- Sits between a racing quadcopter's underside and its battery, and stops the battery sliding in hard turns and braking.
- Datum: centre of the underside's flat face, which is 63 mm long and 24 mm wide. A shallow recess up to 0.5 mm deep can be made in it to suit.
- The battery is 76 x 36 mm in plan. A 20 mm strap round its middle pulls it up against the pad.
- The battery must not touch the face around the pad.
- Wet grass, mud, 0 to 35 °C; the battery is changed many times a day.
- One per craft, 100 craft a year.

Grip must survive water, sunlight and constant battery changes, which suits EPDM better than an open foam that would soak and tear.

The pad is 56 x 20 mm, which leaves a rim of the face on every side for the recess. At 1.5 mm thick it sits 0.5 mm deep and stands 1 mm proud, which keeps the battery off the face around it. If the glue creeps, the recess wall stops the pad.

Corners of 4 mm radius are less likely to peel than square ones. The flat outline is laser-cut from sheet, with no tool to make.

The part in build123d (millimetres):

```python
"""Grip pad. Z points up into the craft; z = 0 is the side toward the battery, 1 mm below the underside's flat face."""

from build123d import *

GRIP_L, GRIP_W, GRIP_T, GRIP_R = 56, 20, 1.5, 4  # battery grip pad
length = GRIP_L
width = GRIP_W
radius = GRIP_R
thickness = GRIP_T

with BuildPart() as pad:
    with BuildSketch():
        RectangleRounded(length, width, radius)
    extrude(amount=thickness)

result = pad.part
```
